This front body of an underwater thruster's dry motor pod holds the shaft's seals and thrust bearing, and ties the pod to the vehicle. From its nose, along the axis, it takes two 6 x 16 x 5 lip seals between 2 and 13.5 mm, a 19 x 6 mm bearing at 17 mm, an M10 x 1 cable fitting at 32.5 mm, four 5 mm posts with M4 x 0.5 feet at 34.5 mm (45 and 135 degrees either side of the cable), a screwed 46 mm shell from 40.5 mm, a bearing retainer's 36.6 mm flange at 45 mm (three M2.5 screws at 14.5 mm radius, 120 degrees apart, one of them opposite the cable) over a 17.4 x 5.4 mm cable socket 12.6 mm off the axis on the cable's side, and the motor's 37.94 mm pilot with its 2 mm key, opposite the cable, from 49 to 54 mm. It carries 92 N of thrust, 1.3 N m and a 10 N m knock in seawater at 5 bar; 1,000 a year.

Most of its shape is round and on one axis, so I turn it from 6061-T6 bar and anodise it. Spigot and bearing seat are cut in one chucking, which keeps the shaft true to the pod. A cone from 19 to 46 mm over 28 mm guides the water.

A 2 mm web with a 7 mm bore backs the seals against the pressure. Each post gets a 5.05 mm socket, 6 mm deep, that takes the bending before the thread does. The hole stops 12 mm down, 1.3 mm short of the dry bore, so it cannot leak.

The shell seals on two 1.5 mm O-rings in 40 mm grooves, ahead of an M42 x 1 thread that stays dry. Behind the cable port I mill a stepped pocket for the cores, their joints and the socket's ears. A notch through the threaded end takes the motor's key.

The model, in CadQuery:

```python
"""Seal carrier. The nose is x = 0 in the solid; names that end in _x or _xs count from a point 34 mm ahead of it."""

import math
import cadquery as cq

edge_break = 0.2
lead_in, small_lead_in = 0.5, 0.3


class Thread:
    def __init__(self, d, pitch):
        self.d, self.pitch = d, pitch


bar_count = 4
bar_angles = [45 + k * 360 / bar_count for k in range(bar_count)]
standoff_x = 68.5
standoff_socket_d, standoff_socket_depth = 5.05, 6  # a close, bonded socket takes the bending off the thread
foot_thread = Thread(4, 0.5)
foot_tap_depth, foot_drill_depth = 11.25, 12  # blind and flat-bottomed, short of the dry room
pod_d = 46
nose_x, nose_d = 34, 19
cone_x, seam_x = 62, 74.5
land_d = 42.3
land_end_x = 81.5
ring_groove_d, ring_groove_w, ring_groove_xs = 40, 2, (75.5, 78.5)
pod_thread, pod_thread_x, pod_relief_d = Thread(42, 1), 83, 40.4
carrier_end_x = 88
seal_d = 16
seal_w = 5
seal_xs = (36, 42.5)
web_x, web_bore = seal_xs[1] + seal_w, 7
front_bearing_x = 51
bearing_seat_d, shoulder_bore, clip_room_x = 19.02, 16, 49.5
passage_x, passage_d = 60, 19.4
room_x, room_d = 79, 37
keeper_thread = Thread(2.5, 0.45)
keeper_screw_r = 14.5
keeper_screw_angles = (-30, 90, 210)
keeper_tap_depth = 6.2
keeper_drill_depth = 6.9
socket_x = 77
socket_r = 12.6
socket_t = 5.4
socket_play = 0.4
ear_w = 17.4
chute_x, chute_w, chute_r = 67, 10, 15.5
gallery_x, gallery_w, gallery_r, gallery_corner_r = 72.5, 13, 16, 3.3
stator_d = 38
pilot_x = 83
pilot_end_play = 0.5
stator_key_angle, stator_keyway_depth, key_play = 90, 0.8, 0.05  # one key clocks the motor to the carrier, and takes the torque
key_l = 12
key_w = 2
entry_x, entry_angle, entry_face_r, entry_spot_d = 66.5, -90, 22, 14.4
entry_thread = Thread(10, 1)
entry_tap_depth = 8.6
entry_drill_depth = 16.5
port_d = 11.2
port_depth = 2.2


class P:
    def __init__(self, x, d, chamfer=0):
        self.x, self.d, self.chamfer = x, d, chamfer


def chamfered(corners):
    """The outline with each chamfer as two plain corners."""
    out = []
    for k, p in enumerate(corners):
        if not p.chamfer:
            out.append(p)
            continue
        for q in (corners[k - 1], corners[(k + 1) % len(corners)]):
            share = p.chamfer / math.hypot(q.x - p.x, (q.d - p.d) / 2)
            out.append(P(p.x + share * (q.x - p.x), p.d + share * (q.d - p.d)))
    return out


def station(x):
    """A workplane across the axis, its z away from the nose."""
    return cq.Workplane("YZ", origin=(x - nose_x, 0, 0))


def ring(x, width, outer_d, inner_d):
    """A plain ring or groove."""
    return station(x).circle(outer_d / 2).circle(inner_d / 2).extrude(width)


def tap_drill(thread):
    return round(thread.d - thread.pitch, 2)


def radial(angle, x, r):
    """A workplane at radius r from the axis, its z pointing outward."""
    y, z = -math.sin(math.radians(angle)), math.cos(math.radians(angle))
    return cq.Workplane(cq.Plane(origin=(x - nose_x, r * y, r * z), xDir=(1, 0, 0), normal=(0, y, z)))


CARRIER_CONE = [P(nose_x, nose_d), P(cone_x, pod_d)]
CARRIER_SPIGOT = [
    P(seam_x, pod_d, edge_break), P(seam_x, land_d), P(land_end_x - edge_break, land_d), P(land_end_x, pod_thread.d),
    P(carrier_end_x, pod_thread.d, 0.7),
]
CARRIER_REAR_BORE = [
    P(carrier_end_x, stator_d, small_lead_in), P(pilot_x - pilot_end_play, stator_d), P(pilot_x - pilot_end_play, room_d),
    P(room_x, room_d), P(room_x, passage_d, small_lead_in), P(passage_x, passage_d), P(passage_x - lead_in, bearing_seat_d),
    P(front_bearing_x, bearing_seat_d), P(front_bearing_x, shoulder_bore), P(clip_room_x, shoulder_bore), P(clip_room_x, web_bore),
]
CARRIER_SEAL_BORE = [P(web_x, web_bore), P(web_x, seal_d), P(nose_x, seal_d, lead_in)]

# The places of the bearing retainer's screws
keeper_screws = [
    (-keeper_screw_r * math.sin(math.radians(a)), keeper_screw_r * math.cos(math.radians(a))) for a in keeper_screw_angles
]

outline = chamfered(CARRIER_CONE + CARRIER_SPIGOT + CARRIER_REAR_BORE + CARRIER_SEAL_BORE)
carrier = (
    cq.Workplane("XY")
    .polyline([(p.x - nose_x, p.d / 2) for p in outline])
    .close()
    .revolve(360, (0, 0, 0), (1, 0, 0))
)

grooves = [(x, ring_groove_w, pod_d, ring_groove_d) for x in ring_groove_xs] + [(land_end_x, pod_thread_x - land_end_x, pod_d, pod_relief_d)]
for groove in grooves:
    carrier = carrier.cut(ring(*groove))

for angle in bar_angles:
    foot = radial(angle, standoff_x, pod_d / 2)
    carrier = (
        carrier.copyWorkplane(foot)
        .cboreHole(foot_thread.d, standoff_socket_d, standoff_socket_depth, foot_tap_depth)
        .copyWorkplane(foot)
        .cskHole(tap_drill(foot_thread), standoff_socket_d + 2 * small_lead_in, 90, foot_drill_depth)
    )

carrier = (
    carrier.copyWorkplane(station(room_x))
    .pushPoints(keeper_screws)
    .hole(keeper_thread.d, keeper_tap_depth)
    .copyWorkplane(station(room_x))
    .pushPoints(keeper_screws)
    .hole(tap_drill(keeper_thread), keeper_drill_depth)
)

entry = radial(entry_angle, entry_x, entry_face_r)
carrier = (
    carrier.cut(entry.circle(entry_spot_d / 2).extrude(pod_d / 2))
    .copyWorkplane(entry)
    .cboreHole(entry_thread.d, port_d, port_depth, entry_tap_depth)
    .copyWorkplane(entry)
    .cskHole(tap_drill(entry_thread), port_d + 2 * small_lead_in, 90, entry_drill_depth)
)

chute = (  # chute for the cores
    station(chute_x)
    .box(chute_r, chute_w, room_x - chute_x, centered=(False, True, False))
    .edges("|X")
    .fillet(gallery_corner_r)
)
gallery = (  # gallery for their sleeved joints
    station(gallery_x)
    .box(gallery_r, gallery_w, room_x - gallery_x, centered=(False, True, False))
    .edges("|X")
    .fillet(gallery_corner_r)
)
pocket = (  # pocket for the socket's ears
    station(socket_x)
    .center(socket_r, 0)
    .slot2D(ear_w + socket_play, socket_t + socket_play, 90)
    .extrude(room_x - socket_x)
)
notch = (  # notch for the stator's key
    radial(stator_key_angle, pilot_x + key_l / 2, stator_d / 2 - stator_keyway_depth)
    .slot2D(key_l + 2 * pilot_end_play, key_w + key_play)
    .extrude(2 * key_w)
)

result = carrier.cut(chute).cut(gallery).cut(pocket).cut(notch)
```
